Background: a drone motor turns its rotor through an outer bell. The shaft only guides bell and hub and passes their thrust to the bearings. Heights are from the motor's mounting face.

- Bearings: two 6002, bore 15 mm, at 0 to 9 and 38 to 47 mm, with a spacer between their inner rings. They must slide on by hand.
- A washer under an M6 screw clamps the lower ring at height 0.
- Bell: 14 mm bore from 54 to 63 mm, a press fit; its underside rests at 54.
- Hub disc: 14 mm bore from 63 to 67 mm, which must slide on; an M6 screw draws it down from above.
- Thrust 300 N in either direction, at up to 2,500 rpm. Drive torque doesn't pass through the shaft.
- Wet surroundings, no maintenance.
- Quantity: 800 a year.

Since no drive torque passes, the fits settle the shape. Stainless 303 turns well and needs no coat on its seats. It can stay soft, because the clamped inner rings don't move on it.

The journal is ground to 14.99 mm, so that the bearings slide on. A 20 mm collar from 47 to 54 mm separates the two clamped stacks: the lower screw draws the rings against it from below, the upper one draws hub and bell against it from above.

Both ends stop 0.5 mm short of their stacks, at 0.5 and 66.5 mm. Otherwise the screws would tighten on the shaft and leave the parts loose. The bell's seat is 14.03 mm for the press fit, and the hub's pilot above it is 13.96 mm.

Each end has an M6 thread 14 mm deep. 300 N on its 20 mm² is 15 MPa.

CAD program (CadQuery, mm):

```python
"""Motor shaft. It slides into its bearings. One screw draws hub and bell onto the collar, the other both inner rings and their spacer."""

import math
import cadquery as cq


def tan(degrees):
    return math.tan(math.radians(degrees))


PITCH = {3: 0.5, 4: 0.7, 5: 0.8, 6: 1, 8: 1.25}
PRESS = 0.03
SLIP = 0.04
DRILL_POINT = 118
STATOR_STACK = 33
STATOR_Z = 14
BEARING_6002 = (15, 32, 9)
BASE_H = STATOR_Z + STATOR_STACK
BELL_CEILING = 54
BELL_BOSS = 63
SHAFT_SEAT_D = 14
SHAFT_COLLAR_D = 20
SHAFT_PLAY = 0.01
SHAFT_SHORT = 0.5
DISC_T = 4


def turned(profile):
    """Revolves a profile of (radius, z) about z."""
    return cq.Workplane("XZ").polyline(profile).close().revolve(360, (0, 0), (0, 1))


def tapped(m, depth):
    """The tool for a blind tapped hole, from its mouth at the origin upwards."""
    pitch = PITCH[m]
    d = round((m - pitch) * 20) / 20
    drilled_depth = depth + 3 * pitch
    return turned([(0, 0), (m / 2, 0), (m / 2, depth), (d / 2, depth), (d / 2, drilled_depth),
                   (0, drilled_depth + d / 2 / tan(DRILL_POINT / 2))])


SHAFT_TOP = BELL_BOSS + DISC_T - SHAFT_SHORT


def motor_shaft_profile():
    journal, press, pilot, top = (BEARING_6002[0] - SHAFT_PLAY) / 2, (SHAFT_SEAT_D + PRESS) / 2, (SHAFT_SEAT_D - SLIP) / 2, SHAFT_TOP
    return [(0, SHAFT_SHORT), (journal - 0.5, SHAFT_SHORT), (journal, SHAFT_SHORT + 0.5), (journal, BASE_H), (SHAFT_COLLAR_D / 2, BASE_H),
            (SHAFT_COLLAR_D / 2, BELL_CEILING), (press, BELL_CEILING), (press, BELL_BOSS - 0.5), (pilot, BELL_BOSS), (pilot, top - 0.5), (pilot - 0.5, top), (0, top)]


hole = tapped(6, 14)
shaft = (
    turned(motor_shaft_profile())
    .cut(hole.rotate((0, 0, 0), (1, 0, 0), 180).translate((0, 0, SHAFT_TOP)))
    .cut(hole.translate((0, 0, SHAFT_SHORT)))
)

result = shaft
```
